A relay on a transformer has a spring-loaded test plunger that sets off its alarm when pressed. Nobody should press it by accident, and rain should stay off it. Design the cover that is taken off, by hand, for the test.

All sizes are from the top face of the plunger's boss. The boss is of cast aluminium, 16 mm across, and has an M12 x 1 socket, 7 mm deep. The plunger's button is 7.5 mm in diameter and ends 35.5 mm above the face, with a 7.2 mm spring below it. Your part must touch neither.

A terminal box stands alongside: its wall is 7.5 mm from the plunger's axis, and its lid and screws reach 29 mm above the face. The site is outdoors. 400 a year.

With a wall only 7.5 mm away, the cap has to be a slim sleeve. Its bore of 8 mm clears the button by 0.25 mm all round, and the roof at 42 mm leaves 6.5 mm over it. A 1 mm wall brings the outside to 10 mm.

At the foot an M12 x 1 thread, 5.5 mm long, enters the 7 mm socket without bottoming. A collar of 13.5 mm seats on the boss instead; it still passes the box by 0.75 mm.

Fingers cannot get round the sleeve beside the box, so the cap is 47 mm high and the knurled band lies from 36 to 44 mm, above the box's screws. On smooth chrome wet fingers would slip, so the band has a straight knurl of 0.8 mm pitch, 0.3 mm deep. Its grooves leave 0.7 mm of wall round the bore. The knurl is rolled before the bore is drilled, while the bar is still solid, so that the thin wall is not crushed.

Free-cutting brass turns well at this thin wall. In the wet, though, bare brass makes the aluminium socket corrode, and the thread can seize. It must be greased before the cap is first screwed in, and again after each test. Chrome plating is for the weather; the thread is masked from it.

CAD program (FreeCAD, mm):

```python
"""Plunger cap."""

import FreeCAD as App
import Part
from FreeCAD import Vector
from math import ceil, cos, sin, pi

THREAD_D, THREAD_PITCH, THREAD_START, THREAD_END = 12, 1, -5.5, 0  # along z, from its tip to its shoulder
PLUNGER_CAP_H, PLUNGER_CAP_BORE, PLUNGER_CAP_ROOF = 47, 8, 42
PLUNGER_CAP_D = 10
KNURL_START, KNURL_END, KNURL_PITCH, KNURL_DEEP = 36, 44, 0.8, 0.3  # straight, for the fingers; rolled before the bore is drilled

# The groove that the thread ends in, two pitches wide
UNDERCUT_D = THREAD_D - 1.5 * THREAD_PITCH
UNDERCUT_START = THREAD_END - ceil(4 * THREAD_PITCH) / 2

bore_r = PLUNGER_CAP_BORE / 2
thread_r = THREAD_D / 2
undercut_r = UNDERCUT_D / 2
cap_r = PLUNGER_CAP_D / 2
tip_chamfer, collar_chamfer, top_fillet = 0.7, 0.5, 1

# Half section in the XZ plane
outside = Part.makePolygon([Vector(x, 0, z) for x, z in [
    (bore_r, THREAD_START),
    (thread_r - tip_chamfer, THREAD_START),
    (thread_r, THREAD_START + tip_chamfer),
    (thread_r, UNDERCUT_START),
    (undercut_r, UNDERCUT_START),
    (undercut_r, THREAD_END),
    (6.75, THREAD_END),
    (6.75, 3.5 - collar_chamfer),
    (6.75 - collar_chamfer, 3.5),
    (cap_r, 3.5),
    (cap_r, PLUNGER_CAP_H - top_fillet),
]])
rounding = Part.Arc(
    Vector(cap_r, 0, PLUNGER_CAP_H - top_fillet),
    Vector(cap_r - top_fillet + top_fillet * cos(pi / 4), 0,
           PLUNGER_CAP_H - top_fillet + top_fillet * sin(pi / 4)),
    Vector(cap_r - top_fillet, 0, PLUNGER_CAP_H),
).toShape()
inside = Part.makePolygon([Vector(x, 0, z) for x, z in [
    (cap_r - top_fillet, PLUNGER_CAP_H),
    (0, PLUNGER_CAP_H),
    (0, PLUNGER_CAP_ROOF + 0.3 * PLUNGER_CAP_BORE),
    (bore_r, PLUNGER_CAP_ROOF),
    (bore_r, THREAD_START),
]])

profile = Part.Face(Part.Wire(outside.Edges + [rounding] + inside.Edges))
result = profile.revolve(Vector(0, 0, 0), Vector(0, 0, 1), 360)

# The knurl's grooves are 90 degree Vs, drawn a little past the surface
knurl_count = round(pi * PLUNGER_CAP_D / KNURL_PITCH)
groove_root, groove_reach = cap_r - KNURL_DEEP, KNURL_DEEP + 0.05
groove = Part.Face(Part.makePolygon([Vector(x, y, KNURL_START) for x, y in [
    (groove_root, 0),
    (groove_root + groove_reach, -groove_reach),
    (groove_root + groove_reach, groove_reach),
    (groove_root, 0),
]])).extrude(Vector(0, 0, KNURL_END - KNURL_START))
grooves = []
for i in range(knurl_count):
    grooves.append(groove.copy())
    grooves[-1].rotate(Vector(0, 0, 0), Vector(0, 0, 1), 360 * (i + 0.5) / knurl_count)
result = result.cut(Part.makeCompound(grooves)).Solids[0]
Part.show(result)
```
